- Holds the inner end of a clockwork mainspring on its key shaft.
- The spring is a strip 0.3 × 6.5 mm, centred at z = −3.8 from the frame's middle. It mustn't wind tighter than 12 mm inside diameter, or it yields.
- The strip's last half turn is coiled 0.3 mm too tight on the radius, so that it hugs the core. The core is pushed into it toward −z.
- An eye of 2.6 mm in the strip takes the pull, up to 24 N at full wind. The keys wind clockwise, seen from +z. If the keys are turned on past run-down, the eye must be let go.
- Shaft: 2.5 mm square, corners 0.4 mm, torque 0.15 N m.
- A bush ends at z = −6.25, and a washer starts at z = −0.4.
- Yearly need: 50,000.

The spring sets the diameter: at 12 mm the coils close before the strip yields. The core fills the space between bush and washer, less 0.1 mm, so it is 5.75 mm long.

A tooth 2 mm across stands 0.5 mm proud, more than the strip's 0.3 mm. Its pulling side is radial, so the eye can't climb it. Its back slopes at 25° into the core, so the eye slides off when the keys turn on past run-down.

That tooth and a square hole on one small steel part would be slow to machine, so I have it metal injection moulded. Four drafted holes of 2.4 mm leave about 1.2 mm of wall inside and outside them, so that the piece sinters more evenly; only at the chamfered end does the outer wall thin to 0.5 mm. The square hole is 2.46 mm, for a press on the shaft. A 0.7 mm chamfer on the leading edge opens the tight half turn as the core goes in.

CAD program (CadQuery, mm):

```python
"""Spring core."""

import math
import cadquery as cq

INSIDE = 7.2  # middle of the frame to the inside of a wall
TIGHT = 0.04  # metal on metal, and square holes
FLOAT = 0.15  # end float on each side
REACH = INSIDE - FLOAT
LEAD = 0.2  # lead-in of bores and shaft ends
DRAFT = 0.6
STRIP_T = 0.3
SPRING_Z = -3.8
CORE_D = 12  # 40 thicknesses, so that the coils close before the strip yields
CORE_HOLES, CORE_HOLE_D, CORE_HOLE_R = 4, 2.4, 3.6
CORE_LEAD = 0.7  # opens that half turn as the core goes in
EYE_D, EYE_AT = 2.6, 150
TOOTH_D, TOOTH_H, TOOTH_RAMP = 2, 0.5, 25
SQUARE = 2.5
SQUARE_R = 0.4
BUSH_FLANGE = 0.8
CORE_END = -0.5
KEY_ANGLE = 19


def square_hole(low, high):
    """The seat of the key shaft, with a lead-in at both ends."""
    sections = []
    for z, ease in ((low, LEAD / 2), (low + LEAD, 0), (high - LEAD, 0), (high, LEAD / 2)):
        side = SQUARE - TIGHT + 2 * ease
        square = cq.Workplane("XY", origin=(0, 0, z)).rect(side, side).val()
        sections.append(square.fillet2D(SQUARE_R - TIGHT / 2 + ease, square.Vertices()))
    return cq.Workplane(obj=cq.Solid.makeLoft(sections, True))


SHAFT_ANGLE = KEY_ANGLE + 45  # the keys lie along the shaft's diagonals
CORE_START = BUSH_FLANGE - REACH

# The tooth's radial face pulls the spring's eye; its back runs out into the core, and lets go when the keys turn on past run-down
r = CORE_D / 2
eye_edge = EYE_AT - math.degrees(math.asin(EYE_D / 2 / (r + STRIP_T)))
ramp = math.tan(math.radians(TOOTH_RAMP))
tooth_outline = (
    cq.Workplane("XY", origin=(0, 0, SPRING_Z))
    .polyline([
        (0, -TOOTH_D),
        (r + TOOTH_H + TOOTH_D * ramp, -TOOTH_D),
        (r + TOOTH_H - 2 * TOOTH_D * ramp, 2 * TOOTH_D),
        (0, 2 * TOOTH_D),
    ])
    .close()
    .extrude(TOOTH_D, both=True)
)
tooth = (
    cq.Workplane("YZ", origin=(0, TOOTH_D / 2, SPRING_Z))
    .circle(TOOTH_D / 2)
    .extrude(2 * r)
    .intersect(tooth_outline)
    .rotate((0, 0, 0), (0, 0, 1), eye_edge - SHAFT_ANGLE)
)

core = (
    cq.Workplane("XY", origin=(0, 0, CORE_START))
    .circle(r)
    .extrude(CORE_END - CORE_START)
    .faces("<Z")
    .edges()
    .chamfer(CORE_LEAD)
    .union(tooth)
    .cut(square_hole(CORE_START, CORE_END))
)
holes = (
    cq.Workplane("XY", origin=(0, 0, CORE_START))
    .polarArray(CORE_HOLE_R, 0, 360, CORE_HOLES)
    .circle(CORE_HOLE_D / 2)
    .extrude(CORE_END - CORE_START, taper=DRAFT)
)

result = core.cut(holes)
```
